Lower half of a grip for the end of a toothed belt, under a sliding table. Heights are above the rail's underside.

- Belt: HTD 3M, 3 mm pitch, 20 mm wide, teeth down. The flat between its teeth lies at 38.56 mm; teeth are 1.15 mm high.
- Pull: up to 284 N along the belt, without slip.
- Upper half: a plate with its underside at 46.7 mm and a 20 mm wide tongue that reaches down to the belt's back. Two M4 countersunk screws come down through it at ±14 mm from the centre line and reach 5 mm below the plate.
- Room: a trough in the rail, 23.6 mm wide down to 37.2 mm; from there its sides slope in to 19.6 mm at the floor, at 34.8 mm. Above the rail's top at 41 mm, 37 mm between walls.
- Indoors; 900 a year.

Friction alone would let the belt creep, so it is held by its teeth. Eight grooves share 284 N, which is 35.5 N a tooth, and set the length at 25 mm.

The cradle is milled from aluminium. The grooves are first drilled across the solid block, 1.9 mm wide at 3 mm pitch, and then opened from above by milling a channel 20.3 mm wide down to the belt's land. That gives the round tooth form with an ordinary drill, sent in from both sides: its flutes are about 22 mm long, and the body is 22.7 mm across.

Below the rail's top the body is 22.7 mm wide, 0.45 mm clear of the trough on each side, with its lower edges bevelled. Its underside is at 35.8 mm: 1 mm over the floor, with 1.5 mm of metal under the grooves. Above the rail it widens to 36 mm. These wings are 5.1 mm thick and take the M4 threads, outside the belt. They meet the upper half metal to metal, so tightening can't crush the belt.

The model, in build123d:

```python
"""Toothed cradle."""

import math
from build123d import *

RAIL_H = 41
BELT_PITCH = 3
BELT_W = 20
BELT_CORD = 0.38
GROOVE_H = 1.25
GROOVE_R = 0.95
TEETH = 25
LEAD = TEETH * BELT_PITCH
PULLEY_R = LEAD / (2 * math.pi) - BELT_CORD
AXLE_Z = 27
TUNNEL_Z = 50
END_Z = RAIL_H + 0.6
GUIDE_H = 3.3
GUIDE_PLAY = 0.3
CLAMP_L = 25
CLAMP_WING = GUIDE_H - GUIDE_PLAY
CLAMP_TOP = TUNNEL_Z - GUIDE_PLAY
GRIP_TEETH, GRIP_INSIDE, GRIP_W, GRIP_Z, GRIP_BEVEL, GRIP_WINGS = 8, BELT_W + 0.3, 22.7, 35.8, 1.6, 36
GRIP_TOP = CLAMP_TOP - CLAMP_WING  # cradle and clamp close metal to metal: the teeth hold by their form
GRIP_HOLES = [(0, -14), (0, 14)]
LAND_Z = AXLE_Z + PULLEY_R
UP, DOWN = (Align.CENTER, Align.CENTER, Align.MIN), (Align.CENTER, Align.CENTER, Align.MAX)


def face_at(axis, at, outward=1):
    """Gives the place of a hole (u, v) in the face at that coordinate, its z pointing out of the piece."""
    plane = {"x": Plane.YZ.offset(at), "y": Plane.XZ.offset(-at), "z": Plane.XY.offset(at)}[axis]
    over = (outward < 0) != (axis == "y")
    return lambda u, v: plane.location * Pos(u, v) * Rot(180 * over, 0, 0)


def holes(face, points, d, depth, mouth=0):
    """Plain holes in the piece being built, countersunk at 90 degrees to the mouth's diameter."""
    with Locations(*(face(*p) for p in points)):
        Cylinder(d / 2, depth, align=DOWN, mode=Mode.SUBTRACT)
        if mouth:
            Cone(d / 2, mouth / 2, (mouth - d) / 2, align=DOWN, mode=Mode.SUBTRACT)


GRIP_GROOVES = [((k - (GRIP_TEETH - 1) / 2) * BELT_PITCH, LAND_Z - GROOVE_H + GROOVE_R) for k in range(GRIP_TEETH)]


def slab(width, low, high, mode=Mode.ADD):
    with Locations((0, 0, low)):
        Box(CLAMP_L, width, high - low, align=UP, mode=mode)


with BuildPart() as piece:
    slab(GRIP_W, GRIP_Z, GRIP_TOP)
    chamfer(piece.edges().filter_by(Axis.X).group_by(Axis.Z)[0], GRIP_BEVEL)
    slab(GRIP_WINGS, END_Z, GRIP_TOP)
    holes(face_at("y", GRIP_W / 2), GRIP_GROOVES, 2 * GROOVE_R, GRIP_W)
    slab(GRIP_INSIDE, LAND_Z, GRIP_TOP, Mode.SUBTRACT)
    holes(face_at("z", GRIP_TOP), GRIP_HOLES, 4, GRIP_TOP - END_Z)

result = piece.part
```
